The flat top of an air gripper's body has an opening in its middle, where a wedge moves. Cover it to IP40; 1,500 a year.

Origin in the centre of that top face, X along the jaws, mm. The opening is an 11 mm circle with a keyway of 4.5 in X by 18 in Y, crossed by a 6.6 wide slot along X. Two jaws slide in the slot. Their tops stand 1 above the face and begin at X ±9.25 when closed; nothing fixed may stand higher than they do. Their noses run 0.25 below the face, and the wedge comes within 0.3 of it.

Tapped M2.5 holes for countersunk screws with 5 mm heads are at (5.5, 8.1) and (-5.5, -8.1). Sealing air inside, at 0.5 bar, lifts the cover with less than 10 N. Hands and fingers' tooling come near its edges.

Only 1 mm of height is free and the load is small, so flat sheet will do: stainless 304, 0.61 thick, laser cut, countersunk, tumbled and passivated. It needs no coating that could chip into the guides.

It is 17.8 long, which leaves 0.35 to each closed jaw, and 23 wide, which covers the keyway by 2.5 at each end. The underside is plain, because noses and wedge pass close below.

The corners have a radius of 3.4 about the screw centres, so each screw has an even rim of sheet round its corner. The holes are 4.4, opened to 5.2 at the top. The screws' cones are deeper than the sheet, so the body's holes need a countersink too. The heads stand about 0.15 above the sheet, still below the jaws' tops. The upper edge is rounded to 0.2 for hands.

CAD program (OpenSCAD, mm):

```openscad
// Top cover.

$fn = 96;
eps = 0.01;

edge_break = 0.2;
cover_length = 17.8;
cover_width = 23;
cover_r = 3.4;
cover_thickness = 0.61;
cover_sink = 5.2;
cover_hole = 4.4;
cover_screws = [for (s = [-1, 1]) [s * (cover_length / 2 - cover_r), s * (cover_width / 2 - cover_r)]];

module counterbore(d, depth) {
    translate([0, 0, -depth - eps])
        cylinder(d = d, h = depth + 2 * eps);
}

module countersink(d, size) {
    translate([0, 0, -size])
        cylinder(r1 = d / 2, r2 = d / 2 + size + eps, h = size + eps);
}

// A round corner post with its top edge filleted.
module cover_corner() {
    rotate_extrude()
        polygon(concat(
            [[0, 0], [cover_r, 0]],
            [for (a = [0 : 5 : 90]) [
                cover_r - edge_break + edge_break * cos(a),
                cover_thickness - edge_break + edge_break * sin(a)
            ]],
            [[0, cover_thickness]]
        ));
}

module cover_blank() {
    hull()
        for (x = [-1, 1], y = [-1, 1])
            translate([x * (cover_length / 2 - cover_r), y * (cover_width / 2 - cover_r), 0])
                cover_corner();
}

module cover() {
    difference() {
        cover_blank();
        for (p = cover_screws)
            translate([p[0], p[1], cover_thickness]) {
                counterbore(cover_hole, cover_thickness);
                countersink(cover_hole, (cover_sink - cover_hole) / 2);
            }
    }
}

cover();
```
